This part connects a water valve to the pipe socket, one at each end of the valve. Take the face that presses on the union washer as datum.

The washer is 30 x 38 mm, 2 mm thick. The pipe end lies 38 mm from the datum and needs a male R1 taper thread to ISO 7-1. A loose union nut pulls the part onto the washer. The nut is slipped on over the pipe thread: its end hole is 34.1 mm, its thread is G1 1/4 (38.9 mm inside the crests), and its 3.5 mm lip must bear 3 mm from the datum.

The fitter has to hold the part while screwing it into the socket, before the valve is there. Drinking water at 16 bar pulls on the joint with up to 1.8 kN. Quantity: 200,000 a year.

The nut has to slide over the whole part, so nothing outside may exceed 34.1 mm except the flange. That rules out spanner flats standing proud of the shank. The grip goes inside instead: two lugs in the bore, about 5 mm wide, take a flat key and leave 17 mm between their tips.

Brass CW617N is hot forged, which forms the lugs at no extra operation. The bore widens from 25.2 mm at mid-length to 26 mm at both ends, so two punches can withdraw.

The thread, shank and sealing face are then turned. The shank is 33.7 mm, the size the taper thread reaches at its inner end. The flange is 38.5 mm across, to pass the nut's thread, and 3 mm thick. The nut's lip bears on 251 mm² of it: 1,800 / 251 = 7 MPa.

The part in FreeCAD (millimetres):

```python
"""Tailpiece."""

from math import atan, degrees, hypot, radians, sqrt, tan

import FreeCAD as App
import Part
from FreeCAD import Vector

R1, R1_GAUGE, R1_DEPTH, R1_TAPER = (33.25, 2.309, 55, 0.4), 10.4, 1.48, 1 / 32  # ISO 7-1 R1, 1:16 on the diameter
END = 50
LENGTH, TAIL_THREAD, TAIL_BORE, SHANK_R, LUG_W, LUG_TIP = 180, 17, 26, 16.85, 5, 9
WASHER_T = 2
FLANGE_R = 19.25
FLANGE_T = 3
TAIL_X = END + WASHER_T
TAIL_L = LENGTH / 2 - TAIL_X


def turned(points):
    """An outline of (r, z) corners revolved about z."""
    outline = Part.makePolygon([Vector(r, 0, z) for r, z in [*points, points[0]]])
    return Part.Face(outline).revolve(Vector(0, 0, 0), Vector(0, 0, 1), 360)


def helix(size, tip, foot, z, turns, taper):
    """Turns of a right-hand thread's groove between two radii, rising from level z at -x and narrowing by the taper."""
    _, pitch, angle, width = size
    half = width / 2 + abs(foot - tip) * tan(radians(angle / 2))
    slant = pitch * hypot(1, taper)  # makeHelix measures along the cone's side
    # built upwards from the narrow end, then turned over
    narrowing = turns * pitch * taper
    tip, foot = tip - narrowing, foot - narrowing
    path = Part.Wire(
        [
            edge
            for k in range(turns)
            for edge in Part.makeHelix(slant, slant, tip + k * pitch * taper, degrees(atan(taper)))
            .translated(Vector(0, 0, k * pitch))
            .Edges
        ]
    )
    profile = Part.makePolygon(
        [
            Vector(tip, 0, -width / 2),
            Vector(foot, 0, -half),
            Vector(foot, 0, half),
            Vector(tip, 0, width / 2),
            Vector(tip, 0, -width / 2),
        ]
    )
    groove = path.makePipeShell([profile], True, True)
    return groove.rotated(Vector(0, 0, 0), Vector(0, 1, 0), 180).translated(Vector(0, 0, z + turns * pitch))


TAIL_TIP, TAIL_ROOT = R1[0] / 2 - R1_GAUGE * R1_TAPER, R1[0] / 2 - R1_DEPTH + (TAIL_THREAD - R1_GAUGE) * R1_TAPER  # crest at the mouth, root at the thread's end
TAIL_OUTSIDE = [(TAIL_TIP - 1.5, TAIL_L), (TAIL_TIP + 1.5 * R1_TAPER, TAIL_L - 1.5), (SHANK_R, TAIL_L - (SHANK_R - TAIL_TIP) / R1_TAPER), (SHANK_R, FLANGE_T), (FLANGE_R, FLANGE_T), (FLANGE_R, 0)]


def bore_section(z, draft=0):
    """The bore's outline at level z, widened all round by the draft."""
    r = TAIL_BORE / 2 - 0.4 + draft
    h = (LUG_W + 0.6) / 2 - draft
    x = sqrt(r**2 - h**2)  # where the lug's side meets the bore
    c = LUG_TIP + 5 - (10.8 - LUG_W - 0.6) / 2  # centre of the lug's round tip
    outline = [
        Part.Arc(Vector(x, h, z), Vector(0, r, z), Vector(-x, h, z)),
        Part.LineSegment(Vector(-x, h, z), Vector(-c, h, z)),
        Part.Arc(Vector(-c, h, z), Vector(-c + h, 0, z), Vector(-c, -h, z)),
        Part.LineSegment(Vector(-c, -h, z), Vector(-x, -h, z)),
        Part.Arc(Vector(-x, -h, z), Vector(0, -r, z), Vector(x, -h, z)),
        Part.LineSegment(Vector(x, -h, z), Vector(c, -h, z)),
        Part.Arc(Vector(c, -h, z), Vector(c - h, 0, z), Vector(c, h, z)),
        Part.LineSegment(Vector(c, h, z), Vector(x, h, z)),
    ]
    return Part.Wire([curve.toShape() for curve in outline])


def tail_bore():
    """The forged bore with two lugs for a key, drafted from both ends."""
    reach = TAIL_L / 2 + 1
    draft = reach * tan(radians(1.2))
    upper = Part.makeLoft([bore_section(TAIL_L / 2), bore_section(TAIL_L / 2 + reach, draft)], True)
    lower = Part.makeLoft([bore_section(TAIL_L / 2), bore_section(TAIL_L / 2 - reach, draft)], True)
    return upper.fuse(lower)


result = (
    turned([(0, TAIL_L), *TAIL_OUTSIDE, (0, 0)])
    .cut(tail_bore())
    .cut(helix(R1, TAIL_ROOT, TAIL_ROOT + R1_DEPTH + 0.2, TAIL_L - TAIL_THREAD, 8, R1_TAPER))
)
Part.show(result)
```
